- Lets the user see a contactor's moving indicator and a label, and keeps fingers off the indicator.
- Datum: x = y = 0 on the middle pole, z from the panel.
- Seat in the cover: a recess from x = −8.7 to 16, y = −15.2 to 5.8, floor at z = 128.8, flush at z = 130.
- Below it an open shaft: x = −7.5 to 14.8, y = ±4.4, ending in a free edge at z = 122.5. Next piece below: z = 119.
- Indicator: x = −3 to 11.5, y = ±3, top at z = 127.6, moving 7 mm down and back.
- Label: under the pane, y = −13.8 to −8.
- Goes in from the front by hand and must not be removable from there.
- 100,000 a year.

The pane has to be clear, flame-retardant and able to flex at a snap, which points to moulded polycarbonate.

It is 24.5 × 20.8 mm and 1.2 mm thick, flush with the cover and 0.1 mm clear at each edge. That leaves 1.2 mm above the indicator at its highest.

Two legs, 6 mm wide and 1.2 mm thick, go down the ends of the shaft, where they stay at least 2 mm from the indicator. Their barbs stand out 0.45 mm and spring under the shaft's free edge. The ledges are square, so pulling from the front doesn't release them. Sloped lower faces lead them in.

Each leg bends about 0.4 mm over 6.35 mm as it goes in: 1.5 × 1.2 × 0.4 / 6.35² = 1.8% strain, once, which polycarbonate takes. The pane continues past the shaft to cover the label, so one piece serves both.

CAD program (OpenSCAD, mm):

```openscad
// Window.

$fn = 96;

DRAFT = 0.6;
TOP = 130;
PANE_X = [-8.7, 16];
PANE_Y = [-15.2, 5.8];
PANE_T = 1.2;
SIGHT_X = [-7.5, 14.8];
SIGHT_Z = 122.5;
PANE_LEGS = [SIGHT_X[0] + 0.1, SIGHT_X[1] - 0.1];
CATCH_T = 1.2;
BARB = 0.45;

function pm(half, about = 0) = [about - half, about + half];

// A moulded wall or rib. It narrows by the draft from the first to the second value of z.
module block(x, y, z) {
    size = [abs(x[1] - x[0]), abs(y[1] - y[0])];
    height = abs(z[1] - z[0]);
    inset = 2 * height * tan(DRAFT);
    translate([(x[0] + x[1]) / 2, (y[0] + y[1]) / 2, z[0]])
        mirror([0, 0, z[1] < z[0] ? 1 : 0])
            linear_extrude(height = height, scale = [1 - inset / size[0], 1 - inset / size[1]])
                square(size, center = true);
}

// A snap barb on the face at x, pointing toward side, with its ledge at z and its lead-in below.
module barb(x, side, z, width) {
    translate([x, 0, z])
        mirror([side < 0 ? 1 : 0, 0, 0])
            rotate([90, 0, 0])
                linear_extrude(height = width, center = true)
                    polygon([
                        [-0.6, 0],
                        [-0.6, -1.595],
                        [-0.135, -1.595],
                        [BARB, -0.65],
                        [BARB, 0]
                    ]);
}

module window() {
    block([PANE_X[0] + 0.1, PANE_X[1] - 0.1], [PANE_Y[0] + 0.1, PANE_Y[1] - 0.1], [TOP - PANE_T, TOP]);
    for (side = [-1, 1]) {
        x = PANE_LEGS[side < 0 ? 0 : 1];
        block([x, x - side * CATCH_T], pm(3), [TOP - PANE_T, SIGHT_Z - 1.75]);
        barb(x, side, SIGHT_Z - 0.05, 5.6);
    }
}

window();
```
